- Standing axle of a guide roller in a film slitter; 60 a year.
- It spans two side frames whose inner faces are 2350 apart. At each end an M16 screw comes through the frame and reaches 27 beyond its face.
- The roller turns on two ball bearings of 40 bore, 18 wide, pressed into its ends. Their outer faces are 2160 apart, centred between the frames.
- The roller is an aluminium tube and the hall has 10 to 40 °C. Its growth must not load the bearings, yet the roller may wander endwise by no more than 1 mm in all.
- The bearings go on over the axle's ends.
- Load: the roller's 12 kg and up to 546 N of film pull, shared by both bearings.
- The roller turns at up to 15.5 Hz, and the axle must not resonate there.

Over 30 K the aluminium roller grows 2160 × 12×10⁻⁶ × 30 = 0.78 mm more than a steel axle. The bearings' inner rings therefore float on a seat of 39.98, and only one bearing is held endwise. With a circlip outside each bearing, in grooves 2161 apart, they would have 0.5 at each end, and each 1.75 circlip can shift another 0.1 in its 1.85 groove. The roller would thus wander 1.2 mm at 20 °C and 1.2 + 2160 × 12×10⁻⁶ × 10 = 1.46 mm at 10 °C, which misses the limit of 1 mm by up to 0.46. So both grooves lie at one end, 18.1 apart with one bearing between them: the circlips leave the roller 0.1 + 2 × 0.1 = 0.3 mm, and the other bearing floats with no circlip. The inner circlip can't pass a bearing, so it goes on first; the axle then goes into the bare roller, and a bearing over each end.

Both outer rings are glued into the roller with retaining compound: a shoulder stops each of them one way only, and at 40 °C its press of 0.02 in the aluminium loses 80 × 12×10⁻⁶ × 20 = 0.019. Unglued, the held ring could let the roller go, and the free one could creep out of its end. At 40 °C the free bearing stands up to 2160 × 12×10⁻⁶ × 20 + 0.15 = 0.67 further out, and the seat runs 1 past it. Outside the seat and the grooves the axle is 39.95, so that the rings pass easily.

The axle is turned from C45 between steadies, 2350 long, with an M16 thread 40 deep in each end. The screws pull its flat ends hard against the frames, and that matters. Held rigidly, a 40 mm bar of this length resonates at about 33 Hz; with ends free to tilt it would do so at 14.6 Hz, right beside the roller's 15.5. The real value lies between and is to be tested.

Strength is no concern. Even with free ends, the bearings' 332 N each and the axle's own 227 N give (332 × 104 + 227 × 2350 / 8) / 6270 = 16 N/mm² in the middle.

CAD program (FreeCAD, mm):

```python
"""Frame axle."""

import FreeCAD as App
import Part
from FreeCAD import Vector

SIDES = (-1, 1)
RUN = 0.05
CLIP_PLAY = 0.05  # from each face of the held bearing to its circlip groove
SEAT_OVER = 1  # of the seat past the free bearing, which the roller's growth and play move out by up to 0.67
SLIDE = 0.02  # under size (g6) of a standing axle, on which the inner rings float
SHAFT_CLIP = {16: (15.2, 1.1, 1), 40: (37.5, 1.85, 1.75)}  # DIN 471: groove, its width, ring
AXLE_D = 40
BEARING_W = 18  # 6208
ROLLER_FACE = 2160
FRAME_IN = 1175


def stepped(start, *steps, edge=1):
    """Half section of a turned piece from z = start: each step is (diameter, end), both ends chamfered."""
    points, z = [], start
    for d, end in steps:
        points += [(d / 2, z), (d / 2, end)]
        z = end
    points = [(points[0][0] - edge, start), (points[0][0], start + edge), *points[1:-1], (points[-1][0], z - edge), (points[-1][0] - edge, z)]
    points = [(0, start), *points, (0, z), (0, start)]
    return Part.Face(Part.makePolygon([Vector(r, 0, z) for r, z in points]))


half = FRAME_IN
face = ROLLER_FACE
screw = 16

inner, outer = face / 2 - BEARING_W - CLIP_PLAY, face / 2 + CLIP_PLAY  # the held bearing and its play lie between the grooves
clip_d, clip_width, _ = SHAFT_CLIP[AXLE_D]

profile = stepped(
    -half,
    (AXLE_D - RUN, -face / 2 - SEAT_OVER),
    (AXLE_D - SLIDE, inner - clip_width),  # shaft seat 6208, free
    (clip_d, inner),
    (AXLE_D - SLIDE, outer),  # shaft seat 6208, held
    (clip_d, outer + clip_width),
    (AXLE_D - RUN, half),
)
axle = profile.revolve(Vector(0, 0, 0), Vector(0, 0, 1), 360)

for end in SIDES:
    axle = axle.cut(Part.makeCylinder(screw / 2, 2.5 * screw, Vector(0, 0, end * half), Vector(0, 0, -end)))

result = axle
Part.show(result)
```
